This piece closes the rear of a 70 mm robot joint motor, and holds the rotor's second bearing and the driver board; 1,650 are needed a year, for dry indoor use at up to 5,900 rpm. Measured backward from the housing's rear face: the housing has a 60.04 mm bore and three M2.5 threads on a 65 mm circle at 60, 180 and 300 degrees; the bearing, 24 mm outside, lies from -4 to +1, where the shaft puts it; the winding, 45 to 56 mm across, ends at -0.5; a 22.9 mm code wheel spins from 2.2 to 2.7; a cap of 56.4 mm bore seats at 1.5. The 56 mm board's front lies at 4.5 on two M2 screws at (0, ±25), and sheds heat through a soft 2.5 mm pad needing a fifth of squeeze; four leads pass at (-5.3, ±19.4), (-23.6, -1.3) and (-18, -15).

Bearing, housing and cap must share one axis, so I turn the piece from 7075 bar, which also conducts the board's heat well. A 60 mm spigot, 2 mm deep, centres it in the housing outside the winding. A 56.36 mm step at the rear centres the cap.

The bearing seat is 24.04 mm, which leaves room for retaining compound, and its shoulder stands 0.2 mm behind the bearing. The bearing is bonded where the shaft puts it; pressed against a shoulder, the pair could be pinched by small errors in length.

The plate's rear face is at 2.5 mm, so the pad is squeezed from 2.5 to 2.0 mm under the board. Two milled lugs, 16.8 mm wide, rise to 4.5 mm and take the M2 threads. A shallow recess clears the code wheel by 0.3 mm. Each lead has its own 3.6 mm hole.

The model, in CadQuery:

```python
"""Shield B. The rear end shield carries the rotor's second bearing, and the driver on two lugs. Its step centres the cap.
z = 0 is the housing's front face, 46 mm ahead of its rear face; depths run toward -z, and the leads' y toward -y."""

import cadquery as cq

SLIP = 0.04
BOND = 0.04
LEAD = 0.3

seat, board, track = 24, 56, 10.25
leads, lead_hole = [(-5.3, 19.4), (-23.6, -1.3), (-5.3, -19.4), (-18, -15)], 3.6
BALL_WIDTH = 5
SHIELD = 2.5
BOARD_GAP = 4.5
CAP_PILOT = 1  # how far the cap reaches over the end shield
CODE_WHEEL = (1, 2.7)
END_PLAY = 0.2  # behind the rotor's rear bearing, which finds its own place in the shield and is bonded there
CODE_DISC = (0.5, 1.2)  # the wheel's thickness, and how far it reaches past its track

d, stator_d = 70, 60
L = 46  # of the housing
BACK = cq.Plane(origin=(0, 0, 0), xDir=(1, 0, 0), normal=(0, 0, -1))  # on this plane, heights are depths behind the front face

lug_half = 0.15 * board
cap_bore = board + 0.4

R, pilot, ball, rim = (d - SLIP) / 2, stator_d / 2, (seat + BOND) / 2, board / 2
step, spigot = L + SHIELD - CAP_PILOT, (cap_bore - SLIP) / 2
wheel, recess = track + CODE_DISC[1] + 0.3, L + CODE_WHEEL[1] - CODE_DISC[0] - 0.3

# half section (radius, depth)
profile = [
    (ball, L + 1 - BALL_WIDTH), (ball + 2, L + 1 - BALL_WIDTH), (ball + 2, L), (pilot - 1.5, L), (pilot - 1.5, L - 2), (pilot - LEAD, L - 2),
    (pilot, L - 2 + LEAD), (pilot, L), (R, L), (R, step), (spigot, step), (spigot, L + BOARD_GAP), (rim - 5.5, L + BOARD_GAP),
    (rim - 5.5, L + SHIELD), (wheel, L + SHIELD), (wheel, recess), (ball - 1.2, recess), (ball - 1.2, L + 1 + END_PLAY), (ball, L + 1 + END_PLAY),
]
body = (
    cq.Workplane("XZ")
    .polyline([(r, -depth) for r, depth in profile])
    .close()
    .revolve(360, (0, 0, 0), (0, 1, 0))
)

# the rim is cut away on both sides, which leaves the two lugs
rear = cq.Workplane(BACK).workplane(offset=L + BOARD_GAP)
sides = (
    cq.Workplane(BACK)
    .workplane(offset=L + SHIELD)
    .pushPoints([(way * (lug_half + R) / 2, 0) for way in (1, -1)])
    .rect(R - lug_half, 2 * R)
    .extrude(BOARD_GAP - SHIELD)
)

result = (
    body.cut(sides)
    # clearance holes for the cap's M2.5 screws
    .copyWorkplane(rear)
    .polarArray((d + stator_d) / 4, 60, 360, 3)
    .hole(2.9)
    # M2 threads for the board, through the lugs
    .copyWorkplane(rear)
    .pushPoints([(0, rim - 3), (0, 3 - rim)])
    .hole(2)
    # leads
    .copyWorkplane(rear)
    .pushPoints(leads)
    .hole(lead_hole)
)
```
